This part carries the bending of a removable outer wing to its two supports. Here y is the distance from the aircraft's centre line, x is forward, and heights are above the wing's chord plane.

It follows a straight line from x = 74, y = 751 to x = -56, y = 1,903, where the wing tip's plug begins. The skins' inside faces are about 40 mm apart at the root and 27 mm at the tip, and are bonded to it.

The inner support is a wall from y = 745 to 754 with a mortise 4.5 mm wide and 24.3 mm high, centred 12 mm up. The outer support, at y = 983.5, is a 3 mm plate with a tenon 16 mm high at the same height. Nose ribs meet the part at y = 985, 1,112, 1,280, 1,440, 1,590 and 1,750.

At 3.8 g, 290 N of lift acts 0.47 m beyond the outer support. 120 a year.

The bending peaks at the outer support: 290 N × 0.47 m is about 136 N m. A sheet standing on edge uses the wing's full depth, so I laser-cut the spar from 3.04 mm 7075. It is about 40 mm high at the root and 26 mm at the tip, with a glue line to each skin.

The worst section is at y = 983.5, where a slot 3.9 × 16.3 mm takes the plate's tenon. The slot lies near mid-height, where bending stress is low, and the remaining section sees about 235 MPa at its upper edge. Its extra width lets the tenon pass although the spar is swept.

At the root a tenon 8.4 mm long and 24 mm high enters the mortise. Beyond the outer support, sixteen round holes along the middle save weight: 16 mm inboard and 14 mm further out. They leave the sheet whole where nose ribs are glued.

CAD program (build123d, mm):

```python
"""Main spar, drawn flat: X runs outward along it from the root tenon's shoulder (the brief's y = 754.24), Y is the height above the chord plane, and Z is the sheet's thickness."""

import math
from bisect import bisect
from typing import NamedTuple
from build123d import *

BOND = 0.15
PLY = 3
PLATE = 3.04
SKIN = 1
EDGE_HALF = 1.6
EDGE_THINNING = 0.7
SEAM = (745, 153, -203)
TIP = (1915, -5, -245)
AILERON_FROM = 1115
OUTER_RIBS, JOINER_RIB, MAIN_WEB = (AILERON_FROM - PLY, 1280, 1440, 1590, 1750), 985, ((751, 74), (1903, -56))
TENON = (8.4, 24, 12)
YOKE_TENON = (6, 16, 3.9)
FLAP_CHORD = 50
FLAP_SHOULDER = 4
FLAP_GAP = 3


def between(pairs, at):
    """The value at a place on a list of (place, value) pairs with rising places."""
    k = min(max(bisect([p for p, _ in pairs], at), 1), len(pairs) - 1)
    (a, u), (b, v) = pairs[k - 1], pairs[k]
    return u + (v - u) * (at - a) / (b - a)


class Panel(NamedTuple):
    """A flying surface between stations (y, leading edge, trailing edge), with a four-digit NACA section on z = 0."""
    stations: tuple
    thickness: float
    camber: float
    flap_from: float = 0

    def edges(self, y):
        return [between([(s[0], s[i]) for s in self.stations], y) for i in (1, 2)]

    def point(self, y, s, up, inset=0.0):
        """(x, z) on the upper (up = 1) or lower skin, from the nose (s = 0) to the trailing edge (s = 1)."""
        nose, tail = self.edges(y)

        def outside(s):
            u = s * s
            half = 5 * self.thickness * (0.2969 * s - 0.126 * u - 0.3516 * u ** 2 + 0.2843 * u ** 3 - 0.1036 * u ** 4)
            mean = self.camber * ((0.8 * u - u * u) / 0.16 if u < 0.4 else (0.2 + 0.8 * u - u * u) / 0.36)
            return Vector(nose - (nose - tail) * (0.99 * u + 0.01 * s), (nose - tail) * (mean + up * half) + up * EDGE_HALF * u)

        way = (outside(s + 1e-5) - outside(s)).normalized()
        p = outside(s) + Vector(-way.Y, way.X) * up * inset
        return p.X, p.Y if s else 0.0

    def share(self, y, x):
        """The s of point() that lies at x."""
        nose, tail = self.edges(y)
        return (math.sqrt(0.0001 + 3.96 * max(nose - x, 0) / (nose - tail)) - 0.01) / 1.98

    def height(self, y, x, up, inset=0.0):
        s = self.share(y, x)
        return between([self.point(y, s + d, up, inset) for d in (0.02, 0, -0.02)], x)

    def curve(self, y, up, inset, place, front=None, back=None):
        """The skin's line from x = front (or the nose) to x = back (or the trailing edge)."""
        a = 0 if front is None else self.share(y, front)
        b = self.share(y, self.edges(y)[1] + EDGE_THINNING * inset + 0.3 if back is None else back)
        steps = [(k / 16) ** (1.4 if front is None else 1) for k in range(17)]
        points = [self.point(y, a + (b - a) * t, up, inset) for t in steps]
        for k, x in ((0, front), (-1, back)):
            if x is not None:
                points[k] = (x, self.height(y, x, up, inset))
        return Edge.make_spline([Vector(place(*p)) for p in points], parameters=steps)

    def outline(self, y, inset=0.0, place=lambda x, z: (x, z), front=None, back=None):
        """The whole section as a closed wire."""
        top, bottom = (self.curve(y, up, inset, place, front, back) for up in (1, -1))
        return Wire([top, bottom, *(Edge.make_line(top @ t, bottom @ t) for t in ((1,) if front is None else (0, 1)))])

    def solid(self, ys, side, inset=0.0, **limits):
        return Solid.make_loft([self.outline(y, inset, lambda x, z: (x, side * y, z), **limits) for y in ys], ruled=True)

    def half(self, ys, side, up, inset=0.0, skirt=0.0):
        """What lies above (or below) the chord plane, smaller by inset; skirt carries it on past that plane."""
        wires = []
        for y in ys:
            line = self.curve(y, up, inset, lambda x, z: (x, side * y, z))
            nose, tail = line @ 0, Vector(self.edges(y)[1] + EDGE_THINNING * inset, side * y, 0)
            lean, drop = Vector(0.1 * skirt, 0, 0), Vector(0, 0, -up * skirt)
            back = [line @ 1, *([tail + drop - lean, nose + drop + lean] if skirt else [tail]), nose]
            wires.append(Wire([line, *(Edge.make_line(a, b) for a, b in zip(back, back[1:]))]))
        return Solid.make_loft(wires, ruled=True)

    @property
    def ends(self):
        return self.stations[0][0], self.stations[-1][0]

    @property
    def sweep(self):
        return math.degrees(math.atan2(self.stations[0][2] - self.stations[-1][2], self.ends[1] - self.ends[0]))

    @property
    def flap_middle(self):
        return (self.flap_from + self.ends[1]) / 2

    @property
    def flap_length(self):
        return self.ends[1] - self.flap_from - 2 * FLAP_GAP

    def hinge_x(self, y, ahead=0.0):
        return self.edges(y)[1] + FLAP_CHORD + ahead

    @property
    def hinge_z(self):
        return sum(self.height(self.flap_middle, self.hinge_x(self.flap_middle), up) for up in (1, -1)) / 2

    @property
    def droop(self):
        return -math.degrees(math.atan2(self.hinge_z, FLAP_CHORD))

    @property
    def flap_half(self):
        """Half the control surface's thickness at its shoulder."""
        x = self.hinge_x(self.flap_middle, -FLAP_SHOULDER)
        return round(self.height(self.flap_middle, x, 1) - self.height(self.flap_middle, x, -1)) / 2

    def hinge(self, side):
        """The control surface's frame: Y along the hinge line, at mid-span."""
        return Pos(self.hinge_x(self.flap_middle), side * self.flap_middle, self.hinge_z) * Rot(0, 0, side * self.sweep)


OUTER = Panel((SEAM, TIP), 0.12, 0.04, AILERON_FROM)


def way(place, *vector):
    return tuple((place * Pos(*vector)).position - place.position)


def block(xs, ys, zs):
    xs, ys, zs = sorted(xs), sorted(ys), sorted(zs)
    return Solid.make_box(xs[1] - xs[0], ys[1] - ys[0], zs[1] - zs[0], Plane((xs[0], ys[0], zs[0])))


def polygon(points):
    return Face(Wire.make_polygon([Vector(*p) for p in points]))


def main_web_x(y):
    return between(MAIN_WEB, y)


NOSE_RIBS = (JOINER_RIB, *OUTER_RIBS)


def make_web(panel, line, thick, holes=()):
    """A spar that fills the section's height along a line of (y, x) points. holes: (distance, z, diameter)."""
    run = lambda y, x: math.hypot(y - line[0][0], x - line[0][1])
    stations = [(y, between(line, y)) for y in sorted({*(line[0][0] + (line[-1][0] - line[0][0]) * k / 4 for k in range(5)), *(p[0] for p in line)})]
    edge = lambda up: [(run(y, x), up * min(up * panel.height(y, x + s * thick / 2, up, SKIN + BOND) for s in (1, -1))) for y, x in stations]
    with BuildPart() as web:
        with BuildSketch():
            add(polygon(edge(-1) + edge(1)[::-1]))
            for distance, z, d in holes:
                with Locations((distance, z)):
                    Circle(d / 2, mode=Mode.SUBTRACT)
        extrude(amount=thick)
    return web.part


MAIN_SPAR = [(y, main_web_x(y)) for y in (MAIN_WEB[0][0] + PLATE + 0.2, MAIN_WEB[1][0] - 0.2)]

run = lambda y: math.hypot(y - MAIN_SPAR[0][0], main_web_x(y) - MAIN_SPAR[0][1])
holes = []
for y in range(1040, 1880, 40):
    top, bottom = (OUTER.height(y, main_web_x(y), up, SKIN) for up in (1, -1))
    if all(abs(y - rib) > 14 for rib in NOSE_RIBS):
        holes.append((run(y), round((top + bottom) / 2), 16 if y < 1500 else 14))
length, height, z = TENON
with BuildPart() as spar:
    add(make_web(OUTER, MAIN_SPAR, PLATE, holes))
    add(block((-length, 0), (z - height / 2, z + height / 2), (0, PLATE)))
    with BuildSketch():
        with Locations((run(JOINER_RIB - PLATE / 2), z)):
            Rectangle(YOKE_TENON[2], YOKE_TENON[1] + 2 * BOND)
    extrude(amount=PLATE, mode=Mode.SUBTRACT)

result = spar.part
```
